This part does the pumping in a turbomolecular vacuum pump. Depths are from the top of its first blade row.
- 60,000 rpm, anticlockwise from above. Nitrogen 250 l/s, hydrogen compression 1,000,000, outlet at 10 mbar.
- Fixed bores: 102 mm at the first row, 101.2 mm to depth 65 mm, 109 mm below.
- Seven fixed blade rows, 50 mm bore, slide in from the sides. They need slots at 4 to 11 and 15 to 22 mm, then five 4.4 mm high, starting at 25.4 mm and every 7.8 mm.
- Three spiral-ribbed stators, 37 mm bore, 7.5 mm thick, top faces at 65.25, 76.25 and 87.25 mm; running gap 0.25 mm.
- Shaft: a steel cup, 18 mm bore, 7.5 mm deep, mouth at 98 mm. The joint must stay tight when warm.
- Both bearings are below. Balance in two planes, repeatable after bearing changes.
- 1,500 a year.

Blades pump when they move about as fast as the gas. At 100 mm across, the tips run at π x 0.1 x 1,000 = 314 m/s. The first of eight rows has 36 blades at 40° on a 56 mm hub, for speed; the last has 30 at 16° on 82 mm, for compression. I estimate 230 l/s and 300,000 for hydrogen, both too low, so the rotor must not be made as drawn. I find no cure within the fixed bores at 60,000 rpm. Even blades that touched the 102 mm bore would reach only about 300,000^1.02 = 390,000 for hydrogen. More or flatter blades would help the rotor's rows but not the stators between them, and I can't count on them for the missing factor of 3.3.

What would meet both needs is a rotor 12% wider, 112 mm across the blades, with 12% more blades in each row, and stators and bores that widen with it. The first bore then measures 102 x 1.12 = 114 mm, too wide for the pump's ISO-K 100 inlet, which must become ISO-K 160. Speed grows with area, and the logarithm of compression with blade speed: I then expect about 230 x 1.12² = 289 l/s and 300,000^1.12 = 1.4 million, while the highest stress rises from 170 to 213 MPa, 42% of yield. The stored energy rises from 11.6 to 11.6 x 1.12^4 = 18.3 kJ, and the housing must hold it if the rotor bursts. The lead engineer must decide whether to put this wider pump to the buyer; nothing is cut until the buyer agrees to the new inlet and bores.

Blades stop working well below 10 mbar, so three smooth discs, 104 mm across, drag the gas along the ribs.

All is one piece of 7075-T6, turned, then milled on five axes. A plain solid disc carries 0.41 x 2,810 x 6,283² x 0.052² = 123 MPa, a bored one about twice that. The 24 mm bore, which lightens the overhung end, therefore stops above the discs.

The stub is 18.05 mm, for a shrink fit that tightens as the aluminium warms. Eight M3 holes in each of two planes take balancing screws.

The model, in build123d, has the 100 mm rotor, which fits the fixed bores but misses both pumping needs:

```python
"""Rotor. The blade tips run at 314 m/s. It stores 11.6 kJ, with 120 MPa in the hub's bore and 170 at the discs' roots, a third of yield."""

from math import degrees, radians, sin, tan
from build123d import *

LEAD = 0.8
PITCH = {3: 0.5, 4: 0.7, 5: 0.8, 6: 1, 8: 1.25, 12: 1.5, 18: 1}
TAP_DRILL = {3: 2.5, 4: 3.3, 5: 4.2, 6: 5, 8: 6.8, 12: 10.5, 18: 17}
ROTOR_D = 100
BOSS_D = 47
BOSS_H = 0.5
HUB_BORE = 24
BLADE_T = 0.55
ROWS = [  # root diameter, height, angle at the tip, blades, gap below
    (56, 4, 40, 36, 7),
    (54, 4, 40, 36, 7),
    (54, 3.4, 30, 36, 4.4),
    (62, 3.4, 20, 32, 4.4),
    (62, 3.4, 20, 32, 4.4),
    (72, 3.4, 16, 30, 4.4),
    (72, 3.4, 16, 30, 4.4),
    (82, 3.4, 16, 30, 0.6)]
ROW_TOPS = [sum(row[1] + row[4] for row in ROWS[:i]) for i in range(len(ROWS) + 1)]
CORE_D, ROOT_R, DRAG_CORE_D, DRAG_ROOT_R, HUB_BORE_L, HUB_BORE_R = 46, 1.5, 32, 2, 56, 4
DISCS = 3
DISC_D = 104
DISC_T = 3
DRAG_PITCH = 11
DISC_TAPER = 0.3  # under the lowest disc, which would otherwise dish into its gap at speed
ROTOR_L = ROW_TOPS[-1] + DISCS * DRAG_PITCH
STUB_D, STUB_L, STUB_LEAD, SHRINK = 18, 7, 0.5, 0.05
TRIM_M = 3
TRIM_TAP = 5
TRIM_HOLES = 8
TRIM_PLANES = [(CORE_D, ROW_TOPS[1] - ROWS[0][4] / 2), (DRAG_CORE_D, ROTOR_L - 1.5 * DRAG_PITCH - DISC_T / 2)]  # diameter, depth
DOWN = (Align.CENTER, Align.CENTER, Align.MAX)


def side(angle, radius, z):
    """A place on the body's side, with z pointing outward and y upward."""
    return Rot(0, 0, angle) * Location(Plane.YZ) * Pos(0, z, radius)


def half_section(*corners):
    """The face that is revolved about z. A corner is (diameter, z) or (diameter, z, chamfer)."""
    points, outline = [Vector(c[0] / 2, 0, c[1]) for c in corners], []
    for i, (corner, p) in enumerate(zip(corners, points)):
        neighbours = points[i - 1], points[(i + 1) % len(points)]
        outline += [p + (q - p).normalized() * corner[2] for q in neighbours] if corner[2:] else [p]
    return Face(Wire.make_polygon(outline))


def bore(d, depth, above=0.0):
    """A flat-bottomed hole down from the current places."""
    with Locations((0, 0, above)):
        Cylinder(d / 2, depth + above, align=DOWN, mode=Mode.SUBTRACT)


def drill_depth(m, depth):
    return depth + 3 * PITCH[m]


def tapped(m, depth):
    bore(m, depth)
    bore(TAP_DRILL[m], drill_depth(m, depth))


def rounded(face, radius, *corners):
    """The half section, with these corners rounded."""
    return face.fillet_2d(radius, [face.vertices().sort_by_distance((d / 2, 0, z))[0] for d, z in corners])


def blade(root_d, height, angle):
    """A twisted blade, steeper toward its root. Its upper edge leads when the rotor turns anticlockwise."""
    tip, root = ROTOR_D / 2, root_d / 2 - 1
    twist = degrees(height / tan(radians(angle)) / tip)
    land = Pos((tip + root) / 2 - 0.01, 0) * Face.make_rect(tip - root, BLADE_T / sin(radians(angle)))
    return Solid.make_loft([land.outer_wire(), (Pos(0, 0, -height) * Rot(0, 0, -twist) * land).outer_wire()], ruled=True)


def trim_places(count):
    return [side(360 * i / count, d / 2, -depth) for d, depth in TRIM_PLANES for i in range(count)]


hub = [(HUB_BORE, BOSS_H, LEAD), (BOSS_D, BOSS_H), (BOSS_D, 0)]
for (root_d, height, _, _, gap), top in zip(ROWS[:-1], ROW_TOPS):
    hub += [(root_d, -top), (root_d, -top - height), (CORE_D, -top - height), (CORE_D, -top - height - gap)]
hub += [(ROWS[-1][0], -top) for top in ROW_TOPS[-2:]]  # the last row's hub is the first drag face
for top in [-ROW_TOPS[-1] - i * DRAG_PITCH for i in range(DISCS)]:
    disc = top - DRAG_PITCH
    hub += [(DRAG_CORE_D, top), (DRAG_CORE_D, disc + DISC_T), (DISC_D, disc + DISC_T), (DISC_D, disc)]
roots = [(r, [corner for corner in hub if corner[0] == d]) for d, r in ((CORE_D, ROOT_R), (DRAG_CORE_D, DRAG_ROOT_R))]
hub[-1:] = [(DISC_D, DISC_TAPER - ROTOR_L), (DRAG_CORE_D, -ROTOR_L)]
stub, end = STUB_D + SHRINK, -ROTOR_L - STUB_L
section = half_section(*hub, (stub, -ROTOR_L), (stub, end, STUB_LEAD), (0, end), (0, -HUB_BORE_L), (HUB_BORE, -HUB_BORE_L))
for radius, corners in *roots, (HUB_BORE_R, [(HUB_BORE, -HUB_BORE_L)]):
    section = rounded(section, radius, *corners)
with BuildPart() as rotor:
    revolve(section, Axis.Z)
    with Locations(*trim_places(TRIM_HOLES)):
        tapped(TRIM_M, TRIM_TAP)
    # The ball cutter's radius at the blades' roots is not drawn
    add([Pos(0, 0, -top) * Rot(0, 0, 360 * i / count) * one for (root_d, height, angle, count, _), top in zip(ROWS, ROW_TOPS)
         for one in [blade(root_d, height, angle)] for i in range(count)])

result = rotor.part
```
